On the right end of our boring machine's body we hang a gearmotor and, behind it, a shelf with a crank. This part joins both to the body, whose end wall is only 6 mm thick.

Datum: y back from the body's front face, z up from the floor. The body spans y 0 to 480 and reaches z 595.

- Shelf: underside at z 662, y 110 to 344. Two 10 mm gussets, 84 mm high, stand under its edges against this part.
- Motor slide: y -188 to 85, z 445 to 595, and it shifts 15 mm either way. Its M10 screws are at y 50, z 470 and 570, and at y -157, z 490 and 550; they enter 16 mm.
- A lug for the slide's jack screw stands on the front edge, z 475 to 565.
- A cable gland 22 mm across sits at y 400, z 520; keep clear.

Gearmotor and slide weigh 47 kg; take them 213 mm out from the body. The crank's rod pulls and pushes 2 kN along the machine, most of which the shelf passes to the bed beside it. 150 a year.

Two units have to hang on a wall too thin to hold them at points. I spread their load with one flat plate of S235, 20 mm thick, laser-cut, tapped and welded to the body's end.

The front part is 160 mm high and starts at y -204. The slide therefore keeps its full seat even when it is 15 mm forward. The rear part rises to z 662 and carries the shelf on its edge. It is 11 mm longer than the shelf at both ends, which leaves room for the gussets' outer welds. The inner corner of the step has a 10 mm radius, since a sharp one would gather stress under a reversing load.

The plate stands 204 mm out in front of the body, so the motor's overhang twists it. Taken to the plate's middle, 47 x 9.81 x 0.203 = 94 N m, and in a section of 160 x 20 that gives 3 x 94,000 / (160 x 20²) = 4.4 N/mm².

Twenty millimetres also holds the M10 screws' 16 mm of thread, so they need no nuts behind.

CAD program (CadQuery, mm):

```python
"""Drive arm.

x = 0 is the face that takes the slide, y = 0 the body's front face, and z = 0 the plate's lower edge, 440 above the floor.
"""

import cadquery as cq

LENGTH = 1800
END_X = LENGTH / 2
RAIL_Y = (227, 415)
BEAM_Y = RAIL_Y[0]
CRANK_Y = BEAM_Y
SHELF_TOP = 677
SHELF_THICK = 15
SHELF_WIDTH = 234
ARM_X, ARM_Y, ARM_Z = END_X + 20, (-204, 355), (440, 600)
SLIDE_BOLTS = [(50, 470), (50, 570), (-157, 490), (-157, 550)]

high, top, step = ARM_Z[1] - ARM_Z[0], SHELF_TOP - SHELF_THICK - ARM_Z[0], CRANK_Y - SHELF_WIDTH / 2 - 11
thick = ARM_X - END_X

result = (
    cq.Workplane("YZ")
    .polyline([(ARM_Y[0], 0), (ARM_Y[1], 0), (ARM_Y[1], top), (step, top), (step, high), (ARM_Y[0], high)])
    .close()
    .extrude(-thick)
    .edges(cq.selectors.NearestToPointSelector((-thick / 2, step, high)))
    .fillet(10)
    .copyWorkplane(cq.Workplane("YZ"))
    .pushPoints([(y, z - ARM_Z[0]) for y, z in SLIDE_BOLTS])
    .hole(10)
)
```
